The servo needs a cover that closes its case from below, protects the control board and traps the lead's grommet. Take z from the cover's underside and x from its centre.

The case above ends at z 5.5, where its outline is 32.16 × 16.56 mm with 0.9 mm corners. Four tongues of the case reach down inside the corners to z 3.0, within x ±12.75 and y ±7.13. The board, 27.2 × 13.4 × 0.8 mm and cut away to a radius of 2.0 mm round each case screw, hangs from the motor with its underside at z 2.2; parts under it are 0.9 mm high. It must not be pushed off its solder joints by a knock.

Four 1.6 mm screws at (±14.5, ±6.7) clamp the cover. Their heads, 2.5 mm wide and 0.6 high, may not stand out below. The grommet's neck, 4.8 mm wide, passes through the −x end wall and needs an opening 2.7 mm high from the seam. We build 50,000 a year.

A shallow tray does all of this with one straight-pull mould. I use PA6-GF30, with walls and floor of 1.1 mm. The floor then leaves 0.2 mm under the parts on the board.

The board hangs from the motor, so the cover only backs it up. Corner shelves and one cross rib, 0.8 mm thick, end at z 2.0. That is 0.2 mm under the board: no load in normal use, and support in a knock. The board's underside must be bare above them, as its parts reach down to z 1.3. The same shelves thicken the corners, where the tray's floor would otherwise come very close to the screw notches.

Those notches are 1.0 mm deep, so the 0.6 mm heads sit 0.4 mm inside the underside. They are open to the corner. Solid posts above them take the clamping force, with tapered holes from 1.8 mm.

The grommet's notch is open at the seam, 4.8 × 2.7 mm, so the wall slips over the neck as the case is closed, and the mould needs no slide.

The model, in FreeCAD:

```python
"""Bottom cover. The tray under the board. Origin: the middle of its underside."""

import math
import FreeCAD as App
import Part
from FreeCAD import Vector

LENGTH = 32.4
WIDTH = 16.8
CORNER_R = 1.0
WALL = 1.1
DRAFT = 0.5
TEXTURE_DRAFT = 1.0
EDGE_R = 0.2
RIB = 0.8
ROOM_R, FLOOR_R = 0.4, 0.25
LOWER_SEAM_Z = 5.5
UPPER_SEAM_Z = 19.0
SCREW_X = 14.5
SCREW_Y = 6.7
SCREW_CLEAR_D = 1.8
POST_R = 1.7
NOTCH_X, NOTCH_Y, NOTCH_DEPTH = 13.0, 5.2, 1.0
BOARD_Z = 2.2
BOARD_RIB_X, BOARD_PLAY = -8.5, 0.2
GROMMET_NECK = (4.8, 2.7)


def slope(degrees):
    return math.tan(math.radians(degrees))


def case_inset(z):
    """How far the wall stands in at height z: the case is widest at its upper seam."""
    return (z - UPPER_SEAM_Z) * slope(TEXTURE_DRAFT) if z > UPPER_SEAM_Z else (UPPER_SEAM_Z - z) * slope(DRAFT)


SCREW_PLACES = [(sx * SCREW_X, sy * SCREW_Y) for sx in (-1, 1) for sy in (-1, 1)]
LOWER_INSET = case_inset(LOWER_SEAM_Z)
GROMMET_X = -LENGTH / 2 + LOWER_INSET


def rounded_wire(corners, z):
    """A closed outline at height z through square corners, each given as (x, y, radius)."""
    points = [Vector(x, y, z) for x, y, _ in corners]
    arcs = []
    for i, (_, _, r) in enumerate(corners):
        corner = points[i]
        back = (points[i - 1] - corner).normalize()
        ahead = (points[(i + 1) % len(points)] - corner).normalize()
        middle = corner + (back + ahead) * (r * (1 - math.sqrt(0.5)))
        arcs.append((corner + back * r, middle, corner + ahead * r))
    edges = []
    for i, arc in enumerate(arcs):
        edges.append(Part.Arc(*arc).toShape())
        edges.append(Part.LineSegment(arc[2], arcs[(i + 1) % len(arcs)][0]).toShape())
    return Part.Wire(edges)


def rounded_rectangle(length, width, r, z, x=0.0, y=0.0):
    signs = [(1, 1), (-1, 1), (-1, -1), (1, -1)]
    return rounded_wire([(x + sx * length / 2, y + sy * width / 2, r) for sx, sy in signs], z)


def case_outline(z):
    inset = case_inset(z)
    return rounded_rectangle(LENGTH - 2 * inset, WIDTH - 2 * inset, CORNER_R - inset, z)


def room_outline(z):
    """The room inside the walls, less the four screw posts."""
    taper = (LOWER_SEAM_Z - z) * slope(DRAFT)
    inset = LOWER_INSET + WALL + taper
    post_r, room_r = POST_R + taper, ROOM_R - taper
    wall_x, wall_y = LENGTH / 2 - inset, WIDTH / 2 - inset
    post_x, post_y = SCREW_X - post_r, SCREW_Y - post_r
    return rounded_wire([
        (wall_x, post_y, room_r), (post_x, post_y, post_r), (post_x, wall_y, room_r),
        (-post_x, wall_y, room_r), (-post_x, post_y, post_r), (-wall_x, post_y, room_r),
        (-wall_x, -post_y, room_r), (-post_x, -post_y, post_r), (-post_x, -wall_y, room_r),
        (post_x, -wall_y, room_r), (post_x, -post_y, post_r), (wall_x, -post_y, room_r),
    ], z)


def rim(part, z):
    """The edges of the level face at height z."""
    return [e for e in part.Edges if abs(e.CenterOfMass.z - z) < 1e-4]


def corner_blocks(side, r, z, height):
    """Four rounded square blocks, centred on the corner notches."""
    x, y = NOTCH_X + WIDTH / 4, NOTCH_Y + WIDTH / 4
    return [
        Part.Face(rounded_rectangle(side, side, r, z, sx * x, sy * y)).extrude(Vector(0, 0, height))
        for sx in (-1, 1) for sy in (-1, 1)
    ]


cover = Part.makeLoft([case_outline(0), case_outline(LOWER_SEAM_Z)], True, True)
cover = cover.makeFillet(EDGE_R, rim(cover, 0))

# What the core takes out of the case: drafted, and rounded where its walls meet its floor
chamber = Part.makeLoft([room_outline(WALL), room_outline(LOWER_SEAM_Z)], True, True)
chamber = chamber.makeFillet(FLOOR_R, rim(chamber, WALL))
cover = cover.cut(chamber)

# Shelves over the screw notches and a cross rib back the board against a knock
shelf_height = BOARD_Z - BOARD_PLAY - WALL
inside = Part.makeBox(LENGTH - 2 * WALL, WIDTH - 2 * WALL, shelf_height,
                      Vector(-LENGTH / 2 + WALL, -WIDTH / 2 + WALL, WALL))
supports = corner_blocks(WIDTH / 2 + 2 * WALL, POST_R + WALL, WALL, shelf_height)
supports.append(Part.makeBox(RIB, WIDTH, shelf_height, Vector(BOARD_RIB_X - RIB / 2, -WIDTH / 2, WALL)))
cover = cover.multiFuse([support.common(inside) for support in supports]).removeSplitter()

# Corner notches for the screw heads
for notch in corner_blocks(WIDTH / 2, SCREW_X - NOTCH_X, 0, NOTCH_DEPTH):
    cover = cover.cut(notch)
grip = LOWER_SEAM_Z - NOTCH_DEPTH
for x, y in SCREW_PLACES:
    cover = cover.cut(Part.makeCone(SCREW_CLEAR_D / 2, SCREW_CLEAR_D / 2 + grip * slope(DRAFT), grip,
                                    Vector(x, y, NOTCH_DEPTH)))

# Notch for the grommet's neck
neck_width, neck_height = GROMMET_NECK
cover = cover.cut(Part.makeBox(4 * WALL, neck_width, neck_height,
                               Vector(GROMMET_X - 2 * WALL, -neck_width / 2, LOWER_SEAM_Z - neck_height)))

result = cover.removeSplitter()
Part.show(result)
```
